- Closes the tail of a robotic mower and takes the knock when it backs into something: 14.7 kg at 0.52 m/s.
- Datum: ground under the rear axle; x forward, z up (mm).
- Body opening to fill: 344 wide at z 78, narrowing to 252 at its top, z 138, with 26 corner radii. The body's surface above it lies at x −156 in the middle and curves forward to x −145 at y ±187.
- Four chassis posts end at z 74.8, at (−129, ±158) and (−133, ±52). They take 3.5 mm thread-forming screws from below.
- A flat sill lies underneath, its top at z 72, held by the same screws.
- Outdoors, wet. 60,000 a year.

The knock is ½ × 14.7 × 0.52² = 2 J. Polypropylene bends and recovers from that, and a scratch doesn't show in black, so I mould it in PP with a 2.8 mm wall.

A tree or a house wall is taller than the opening. A wall flush with the body would stand out less than 0.5 mm past it, and the body would take the knock. So from z 110 up the wall flares outward, and its top edge, at z 132, stands 12 mm past the body. The mower is 12 mm longer for it. Only the top stands out, because the floor holds the wall's foot: pushed in, the wall tips about it.

To stop 2 J in 12 mm takes 330 N at the top edge. The floor can't hold that, even with ribs: 58 mm up, it is 19 N m, and 330 × 2.8 mm of polypropylene yields at about 13. So three blocks of firm closed-cell sponge fill the space between the wall and the chassis's rear wall, at x −121. They reach from z 106 to 130; one is 88 mm wide and lies between the inner posts, and one of 52 mm lies outside each: 192 × 24 = 4600 mm². When the top edge goes in 12 mm, their middle goes in 9 of its 36 mm. Squeezed by that quarter, this grade bears 0.15 N/mm², or 690 N in all, and ½ × 690 × 0.009 = 3.1 J. The flare stiffens the wall lengthwise, so a tree trunk presses in about 130 mm of the blocks' width, which still takes 2.1 J. A knock of 2 J on all three puts 550 N on the chassis's rear wall: about 25 MPa in 3 mm of ABS, which yields at about 40.

The blocks are cut to the wall's slope and glued to it with an adhesive made for polypropylene, so they come off with the bumper. The model has the flared wall but still lacks the blocks. They must be drawn and fitted before the mower is built, as the wall alone doesn't take the 2 J.

The section is an L: a rear wall that continues the body's surface up to the flare, and a floor. The floor is 2.8 mm because that is the space between sill and posts, so each screw clamps sill, bumper and post solidly. Holes of 3.9 mm let the part settle in its opening, where it has 6 mm of gap all round: as the wall tips in, its top edge rises by nearly that much, and with less it would jam on the body. Rain that gets in behind the wall runs off the floor's front edge.

Below z 86 the wall turns inward by about 15 mm down to the floor. The top and front stay open, so the part draws straight off its core.

CAD program (CadQuery, mm):

```python
"""Rear bumper."""

from itertools import accumulate

import cadquery as cq

SKIN = 2.8  # wall and floor
MIDDLE = (3.5, 2.8, 3.9, 7.2)
WAIST = [cq.Vector(*p) for p in [
    (477, 0, 120), (475, 55, 120), (468, 103, 121), (454, 137, 123),
    (431, 164, 124), (401, 184, 126), (362, 195, 129), (305, 198, 134),
    (245, 199, 141), (195, 200, 147), (160, 206, 150), (131, 213, 160),
    (107, 215, 182), (79, 215, 210), (42, 214, 231), (0, 214, 238),
    (-42, 214, 231), (-79, 215, 210), (-107, 215, 181), (-129, 211, 157),
    (-145, 187, 151), (-152, 135, 151), (-155, 68, 151), (-156, 0, 151),
]]
LEG_Z = 72
TAIL_NOTCH = (172, 126, 138, 26)  # half width below and above, top, corner radius
BUMPER_KNEE_Z, BUMPER_TUCK, BUMPER_FRONT = 86, 15, -122
BUMPER_FOLD_Z, BUMPER_FLARE, BUMPER_GAP = 110, 16.2, 6  # where the wall turns outward, how far out its slope has come 30 higher (it is cut off before), and the room it needs to tip in
BUMPER_SCREWS_HALF = [(-129, 158), (-133, 52)]


def both(half):
    """A left half, and its mirror image."""
    return list(half) + [(x, -y) for x, y in reversed(half) if y]


def outline(corners, inset=0):
    """The corners of a polygon, moved inward by inset."""
    spots = [cq.Vector(x, y, 0) for x, y in corners]
    tips = []
    for before, spot, after in zip(spots[-1:] + spots[:-1], spots, spots[1:] + spots[:1]):
        a, b = (spot - before).normalized(), (after - spot).normalized()
        tip = spot + cq.Vector(0, 0, 1).cross(a + b) * (inset / (1 + a.dot(b)))
        tips.append((tip.x, tip.y))
    return tips


def stack(rings):
    """A solid through rings, each the left half of a closed curve; the first and last are flat. Bands are straight."""
    steps = [sum((ring[k + 1] - ring[k]).Length for ring in rings[1:-1]) / (len(rings) - 2) for k in range(len(rings[0]) - 1)]
    sides = [
        [
            cq.Edge.makeSpline(
                [cq.Vector(p.x, s * p.y, p.z) for p in ring],
                tangents=[cq.Vector(0, s * ring[1].y / steps[0], 0), cq.Vector(0, -s * ring[-2].y / steps[-1], 0)],
                parameters=[0, *accumulate(steps)],
                scale=False,
            )
            for ring in rings
        ]
        for s in (1, -1)
    ]
    faces = [cq.Face.makeRuledSurface(a, b) for curves in sides for a, b in zip(curves, curves[1:])]
    faces += [cq.Face.makeFromWires(cq.Wire.assembleEdges([sides[0][k], sides[1][k]])) for k in (0, -1)]
    return cq.Workplane(obj=cq.Solid.makeSolid(cq.Shell.makeShell(faces)))


def tangents(ring):
    wide = [cq.Vector(ring[1].x, -ring[1].y, ring[1].z), *ring, cq.Vector(ring[-2].x, -ring[-2].y, ring[-2].z)]
    return [((b - a).normalized() + (c - b).normalized()).normalized() for a, b, c in zip(wide, wide[1:], wide[2:])]


def moved_in(ring, inset, z):
    """The ring moved inward in plan, and set to the height z."""
    return [cq.Vector(p.x, p.y, z) + cq.Vector(-t.y, t.x, 0).normalized() * inset for p, t in zip(ring, tangents(ring))]


def bumper_solid(depth=0):
    return stack([
        moved_in(WAIST, BUMPER_TUCK + depth * 0.4, LEG_Z + depth),
        moved_in(WAIST, 0.2 + depth, BUMPER_KNEE_Z + depth * 0.4),
        moved_in(WAIST, -0.2 + depth, BUMPER_FOLD_Z + depth * 0.25),
        moved_in(WAIST, -BUMPER_FLARE + depth * 0.6, BUMPER_FOLD_Z + 30 + depth),
    ])


def bumper_bounds():
    below, above, top, r = TAIL_NOTCH
    corners = outline(
        [(below + 2, 20), (below, LEG_Z + 6), (above, top), (-above, top), (-below, LEG_Z + 6), (-below - 2, 20)],
        BUMPER_GAP,
    )
    knee_z, top_z = corners[1][1], corners[2][1]
    return (
        cq.Workplane("YZ", origin=(-220, 0, 0))
        .polyline(corners)
        .close()
        .extrude(BUMPER_FRONT + 220)
        .edges("|X").filter(lambda e: abs(e.Center().z - knee_z) < 0.01).fillet(20 - BUMPER_GAP)
        .edges("|X").filter(lambda e: abs(e.Center().z - top_z) < 0.01).fillet(r - BUMPER_GAP)
    )


screws = (
    cq.Workplane("XY", origin=(0, 0, LEG_Z - 1))
    .pushPoints(both(BUMPER_SCREWS_HALF))
    .circle(MIDDLE[2] / 2)
    .extrude(5)
)

result = bumper_solid().cut(bumper_solid(SKIN)).intersect(bumper_bounds()).cut(screws)
```
